Lower wheel cover for a wood band saw, hinged, 3,000 a year. Seen from the front, x runs left and z up from the floor, and the housing's front plane is y = 158.

- Opening: x −228 to 144, z 423 to 886.7, with a flat margin of 20 mm at the right and foot.
- The wheel's spindle sticks out to y = 182 at x = −38, z = 704.
- Two lift-off hinges are welded to the left edge at x = 153, at z = 500 and 820.
- An M5 catch stud is screwed to the right side at y = 163.5, z = 660.
- Shut, the cover presses a 6 mm switch plunger at x = −234.6, z = 418.6.
- It also traps a guard's pin, whose foot is at x = −201, z = 887.8. The guard's arm passes in front of the housing at z = 893.

It is opened by hand at each blade change and mustn't drum.

The spindle stands 24 mm out of the housing, so a flat pan 16 mm deep would hit it. I keep the side walls at 16 mm and bow the face out by another 13 mm. The inside then clears the spindle by 3.8 mm, and the bow stiffens a sheet of only 1.21 mm.

A pan with a curved face and closed corners is a drawing job. DC01 draws well, and 3,000 a year carries the tool. The outline is trimmed afterwards, and a 5.5 mm hole is pierced for the stud's screw. Trimming leaves sharp edges on the rim, and a hand takes hold of it at each blade change, so both edges are broken by 0.3 mm. Between them 0.6 mm of flat rim is left to press the switch plunger.

The pan is 396 x 475 mm. Its top at z = 891 covers 3 mm of the guard's pin and stays 2 mm under the arm. The corners have a 16 mm radius, which leads the rim across the middle of the switch plunger. The face slopes at top and foot.

The part in CadQuery (millimetres):

```python
"""Lower door. x and z are the brief's; y = 0 is the housing's front plane, which is y = 158 in the brief."""

from math import radians, sin, tan
import cadquery as cq

DOOR_T = 1.21
RIM_BREAK = 0.3  # on both edges of the trimmed rim, which a hand takes hold of
FRONT_Y = 158
DOOR_X0, DOOR_X1, DOOR_EDGE, DOOR_CROWN, DOOR_CORNER, DOOR_ROUND, DOOR_GAP = -243, 153, 16, 13, 16, 6, 0.2
DOOR_MID, DOOR_HALF = (DOOR_X0 + DOOR_X1) / 2, (DOOR_X1 - DOOR_X0) / 2
DOOR_BOW = (DOOR_HALF**2 + DOOR_CROWN**2) / (2 * DOOR_CROWN)
FACET_EDGE, FACET_ANGLE, FACET_BLEND = 13, 33, 20  # the crescents at the top and foot of a door: depth of the pan there, slope, radius into the bow
LOWER_DOOR_Z = (416, 891)
LATCH_Z = 660
STUD_Y = 163.5


def door_skin(foot, top, inset=0):
    """The body under the door's outer face, or under a face that lies further in."""
    mid_z = (foot + top) / 2
    slope = radians(FACET_ANGLE)
    # how far the facets reach beyond the top and foot, at the rear and at the front of the profile
    rear, front = ((FACET_EDGE - y) / tan(slope) - inset / sin(slope) for y in (0, 60))

    bow = (
        cq.Workplane("XY", origin=(DOOR_MID, DOOR_EDGE + DOOR_CROWN - DOOR_BOW, mid_z))
        .circle(DOOR_BOW - inset)
        .extrude(300, both=True)
    )
    facets = (
        cq.Workplane("YZ")
        .polyline([(0, foot - rear), (60, foot - front), (60, top + front), (0, top + rear)])
        .close()
        .extrude(300, both=True)
    )
    skin = (
        cq.Workplane("XZ", origin=(DOOR_MID, DOOR_GAP, mid_z))
        .rect(2 * (DOOR_HALF - inset), top - foot - 2 * inset)
        .extrude(-60)
        .edges("|Y")
        .fillet(DOOR_CORNER - inset)
        .intersect(bow)
        .intersect(facets)
    )
    # the facets run softly into the bow
    skin = (
        skin.edges("%ELLIPSE")
        .filter(lambda edge: edge.Length() > DOOR_HALF)
        .fillet(FACET_BLEND - inset)
    )
    # the front edge of the walls, all the way round
    return (
        skin.faces()
        .filter(lambda face: abs(face.normalAt().y) < 0.01)
        .edges("not |Y")
        .filter(lambda edge: edge.Center().y > DOOR_GAP + 1)
        .fillet(DOOR_ROUND - inset)
    )


def door_pan(heights, latch_z):
    stud_hole = (
        cq.Workplane("YZ", origin=(DOOR_X0, STUD_Y - FRONT_Y, latch_z))
        .circle(5.5 / 2)
        .extrude(DOOR_T)
    )
    pan = door_skin(*heights).cut(door_skin(*heights, DOOR_T)).cut(stud_hole)
    # the rim is the rearmost face
    return pan.faces("<Y").edges().chamfer(RIM_BREAK)


result = door_pan(LOWER_DOOR_Z, LATCH_Z)
```
